Each of a drone's four removable arms plugs into a holder between two decks that are 64 mm apart; 240 holders a year. The arm's root is a 55 mm tube that enters 65 mm deep and stops on a shoulder, the datum. Its rotor pulls up with 95 N, 515 mm out. A hand must be able to clamp and free the arm.

Both decks have M4 clearance holes 3 and 33 mm from the shoulder, 18 mm either side of the arm's axis. The lower deck ends at 40 mm. From below, an M8x1 locking plunger enters the tube at 18 mm. Behind the shoulder sits an electrical receptacle with a 19.8 mm body and two M3 screws 30 mm apart. It is turned a quarter turn further at each corner, but all holders must be alike.

The arm's moment is 95 N x 0.5 m, about 47 N m at the middle of the deck screws. Over 64 mm of height that is some 740 N in each deck, or 185 N a screw. I mill the socket from 6061, with a 55.1 mm bore in a block as high as the deck gap.

Only 4.45 mm of metal is left over the crown of the bore, so the eight M4 threads sit 18 mm to the side, where there is about 11 mm.

The mouth has to close on the tube while the block stays stiff. Past 40 mm the body is a thin ring with two ears, slit by 1.5 mm underneath and parted from the block by a 2 mm cross cut. An M5 thumb screw pulls the ears together, below the deck's level and clear of its edge. Closing the 0.1 mm of play takes about 0.3 mm of the slit.

The 4 mm back wall has four M3 threads on a 30 mm circle, so one socket takes the receptacle in every quarter turn.

CAD program (OpenSCAD, mm):

```openscad
// Arm socket.

$fn = 192;
eps = 0.01;

LEAD_IN = 0.5;
SOCKET_BORE = 55.1;
SOCKET_D = 60;
SOCKET_H = 64;
SOCKET_LAND = 46;
SOCKET_DEPTH = 65;
SOCKET_END = 4;
SOCKET_BLOCK = 40;
SOCKET_BLEND = 7.5;
SOCKET_SCREWS = [for (x = [3, 33], y = [18, -18]) [x, y]];
EAR_W = 18;
EAR_DROP = 47;
SLIT = 1.5;
RELIEF = 2;
RELIEF_TOP = -10;
CLAMP_X = 55;
CLAMP_Z = -41;
LOCK_X = 18;
PLUG_D = 20;
PLUG_SCREWS = 30;

// Copies on a circle of diameter d.
module ring(d, count = 4, start = 0) {
    for (k = [0 : count - 1])
        rotate(start + 360 * k / count) translate([d / 2, 0, 0]) children();
}

// The cutter of a blind tapped hole, down from the origin.
module tapped(d, depth, drill, pitch) {
    translate([0, 0, -depth]) cylinder(d = d, h = depth + eps);
    translate([0, 0, -drill]) cylinder(d = d - pitch, h = drill + eps);
}

// A circle blended into a rectangle, whose middle lies drop below its centre.
module ring_with_lug(d, width, height, blend, drop = 0) {
    offset(r = -blend) offset(delta = blend) {
        circle(d = d);
        translate([0, -drop]) square([width, height], center = true);
    }
}

module socket_block() {
    ring_with_lug(SOCKET_D, SOCKET_LAND, SOCKET_H, SOCKET_BLEND);
}

module socket_mouth() {
    ring_with_lug(SOCKET_D, EAR_W, EAR_DROP, SOCKET_BLEND, EAR_DROP / 2);
}

SOCKET_THREAD = 6.6;
SOCKET_DRILL = 7.8;

module socket() {
    difference() {
        union() {
            translate([-SOCKET_END, 0, 0]) rotate([90, 0, 90])
                linear_extrude(SOCKET_END + SOCKET_BLOCK) socket_block();
            translate([SOCKET_BLOCK, 0, 0]) rotate([90, 0, 90])
                linear_extrude(SOCKET_DEPTH - SOCKET_BLOCK) socket_mouth();
        }

        rotate([0, 90, 0]) {
            cylinder(d = SOCKET_BORE, h = SOCKET_DEPTH + eps);
            translate([0, 0, -SOCKET_END - eps])
                cylinder(d = PLUG_D, h = 2 * SOCKET_END);
            translate([0, 0, SOCKET_DEPTH - LEAD_IN])
                cylinder(r1 = SOCKET_BORE / 2, r2 = SOCKET_BORE / 2 + LEAD_IN + eps, h = LEAD_IN + eps);
            ring(PLUG_SCREWS)
                translate([0, 0, -SOCKET_END - eps]) cylinder(r = 1.5, h = 2 * SOCKET_END);
        }

        // the relief and the slit let the mouth close on the tube
        translate([SOCKET_BLOCK, 0, RELIEF_TOP - EAR_DROP]) {
            translate([0, -SOCKET_D, 0]) cube([RELIEF, 2 * SOCKET_D, EAR_DROP]);
            translate([0, -SLIT / 2, 0]) cube([SOCKET_DEPTH, SLIT, EAR_DROP]);
        }

        translate([CLAMP_X, 0, CLAMP_Z]) {
            rotate([-90, 0, 0]) cylinder(r = 2.75, h = EAR_W / 2 + eps);
            rotate([90, 0, 0]) cylinder(r = 2.5, h = EAR_W / 2 + eps);
        }

        for (p = SOCKET_SCREWS, flip = [0, 180])
            translate([p[0], p[1], 0]) rotate([flip, 0, 0])
                translate([0, 0, SOCKET_H / 2]) tapped(4, SOCKET_THREAD, SOCKET_DRILL, 0.7);

        translate([LOCK_X, 0, -SOCKET_H / 2 - eps])
            cylinder(r = 4, h = SOCKET_H / 2 + eps);
    }
}

socket();
```
